- Hinge pin for the joints of a mower's deck lift; one pattern serves ten places.
- Datum: the outer face of the first of two outer plates.
- The two plates are 4 mm thick, with outer faces 24 apart and reamed holes of 10.
- Between them turns a lever, link or actuator eye, also of 10 bore. The widest is 15.
- Worst load: 2,000 N across the pin, at the actuator's eye.
- The joints swing less than a quarter turn, slowly, without grease, in dust and wet.
- Fitters must be able to take it out on site with a pocket tool.
- With ten to a machine, 3,000 a year.

The actuator's eye is the hardest case. With the plates' centres 20 mm apart and the load spread over 15, the pin bends with 1,000 N × (10 − 3.75) mm = 6.3 N m. On 9.92 mm diameter that is 65 MPa, and shear is 13 MPa. C45 has plenty in hand, so one pin can serve all ten joints and the fitter carries one spare.

The diameter leaves 0.08 mm of play in a 10 mm hole. A 15 mm head, 2.5 thick, stops one side. On the other a groove of 8 mm takes a standard E-clip, which a screwdriver removes. The groove starts 0.8 mm beyond the plates, so paint and weld scatter cannot keep the clip out.

The pin is turned complete from bar, with a chamfered nose that finds its way through the holes, and is zinc-plated.

The part in build123d (millimetres):

```python
"""Tie pin."""

from build123d import *

PLATE = 4
LINK_THICK = 6
STACK_GAP = 0.5
PIN, PIN_PLAY, PIN_HEAD, CLIP_GROOVE, CLIP_THICK, CLIP_PLAY = 10, 0.08, 15, 8, 1, 0.8
CHEEK_OFFSET = LINK_THICK / 2 + STACK_GAP + PLATE / 2
TIE_OFFSET = CHEEK_OFFSET + STACK_GAP + PLATE
TIE_GRIP = 2 * TIE_OFFSET + PLATE


def outline(points, rounds=None, plane=Plane.XY):
    """A polygon; rounds gives a radius to corners by their index."""
    area = sum(a[0] * b[1] - a[1] * b[0] for a, b in zip(points, [*points[1:], points[0]]))
    with BuildSketch(plane) as sketch:
        Polygon(*(points if area > 0 else points[::-1]), align=None)
        for index, radius in (rounds or {}).items():
            fillet(sketch.vertices().sort_by_distance((*points[index], 0))[0], radius)
    return sketch.sketch


def half_section(points, rounds=None):
    """Radius and height, to be revolved about z."""
    return outline(points, rounds, Plane.XZ)


grip = TIE_GRIP

r, head, groove, clip = (PIN - PIN_PLAY) / 2, PIN_HEAD / 2, CLIP_GROOVE / 2, grip + CLIP_PLAY
with BuildPart() as pin:
    revolve(half_section([(0, -2.5), (head - 0.5, -2.5), (head, -2), (head, 0), (r, 0), (r, clip), (groove, clip), (groove, clip + CLIP_THICK + 0.05), (r, clip + CLIP_THICK + 0.05),
                          (r, clip + 3), (r - 0.7, clip + 3.7), (0, clip + 3.7)]), Axis.Z)

result = pin.part
```
